Design the pivot of the robot's nozzle arm. All distances are from the gearmotor's mounting face.

The motor's shaft is 8 mm in diameter and 15 mm long, with a flat 3 mm from its centre from 3 mm outward. It must not carry side loads. A bush of 12 mm bore lies from 1 to 9 mm, and one of 10 mm bore from 42.3 to 50.3 mm. The arm is a square steel tube, 14 mm with 1.2 mm walls, between 28 and 42 mm. It has a 10 mm hole across it and will be welded to your part.

The motor gives 3.5 N m, 7 N m at peak. A side knock on the nozzle puts 370 N on each bush. One a year.

If the hub has its own bearing at each end, the motor's shaft passes on torque and nothing else. So one turned piece runs through both bushes and the arm, with 0.04 mm of clearance on each journal.

From the motor outward, the first journal is 12 mm, bored 8 mm for the motor's shaft. A 20 mm body follows, up to the arm's near face, which seats against its shoulder. A 10 mm end then passes through the arm and into the far bush.

The body is thick where an M5 set screw, 13 mm from the motor's face, presses on the shaft's flat. The weakest place is the 10 mm end at the shoulder. The knock bends it with 370 × 18.3 = 6,800 N mm, or about 70 MPa.

S355 steel welds well to the tube. The bore is reamed after welding, which may pull it out of round.

The part in CadQuery (millimetres):

```python
"""Aim hub. Welded through the bar. It runs in a bush at each end, and takes only torque from the motor's shaft"""

import cadquery as cq

SMALL_SHAFT_D = 8
AIM_Y = -19
AIM_BAR = (14, 1.2)
AIM_MOTOR_Y, AIM_BRACKET_T, AIM_CHEEK_T, AIM_PLAY = 16, 6, 5, 0.3
MOTOR_BUSH = (12, 18, 24)
CHEEK_BUSH = (10, 16, 22)
BUSH_FLANGE = 3
AIM_HUB_D, AIM_HUB_FROM, AIM_SCREW_Z, AIM_BORE_TO, JOURNAL_PLAY = 20, 1.5, 13, 17, 0.04  # from the motor's face
AIM_BAR_Z = AIM_MOTOR_Y - AIM_Y - AIM_BAR[0] / 2  # the bar's near face, from the motor's
AIM_STOP_L = AIM_BAR_Z + AIM_BAR[0] + AIM_PLAY + BUSH_FLANGE

AIM_HUB_TO, (MOTOR_JOURNAL_R, CHEEK_JOURNAL_R) = AIM_STOP_L + AIM_CHEEK_T, ((bush[0] - JOURNAL_PLAY) / 2 for bush in (MOTOR_BUSH, CHEEK_BUSH))
AIM_HUB_BACK = [(MOTOR_JOURNAL_R - 0.3, AIM_HUB_FROM), (MOTOR_JOURNAL_R, AIM_HUB_FROM + 0.3), *[(r, AIM_BRACKET_T + BUSH_FLANGE + 0.1) for r in (MOTOR_JOURNAL_R, AIM_HUB_D / 2)]]
AIM_HUB_FRONT = [(AIM_HUB_D / 2, AIM_BAR_Z), (CHEEK_JOURNAL_R, AIM_BAR_Z), (CHEEK_JOURNAL_R, AIM_HUB_TO - 0.5), (CHEEK_JOURNAL_R - 0.5, AIM_HUB_TO)]

bore = [
    (SMALL_SHAFT_D / 2 + 0.3, AIM_HUB_FROM),
    (SMALL_SHAFT_D / 2, AIM_HUB_FROM + 0.3),
    (SMALL_SHAFT_D / 2, AIM_BORE_TO),
    (0, AIM_BORE_TO + 0.3 * SMALL_SHAFT_D),
    (0, AIM_HUB_TO),
]
hub = (
    cq.Workplane("XZ")
    .polyline([*AIM_HUB_BACK, *AIM_HUB_FRONT, *reversed(bore)])
    .close()
    .revolve(360, (0, 0), (0, 1))
)
screw = cq.Workplane("YZ", origin=(0, 0, AIM_SCREW_Z)).circle(2.5).extrude(AIM_HUB_D)  # M5 set screw

result = hub.cut(screw)
```
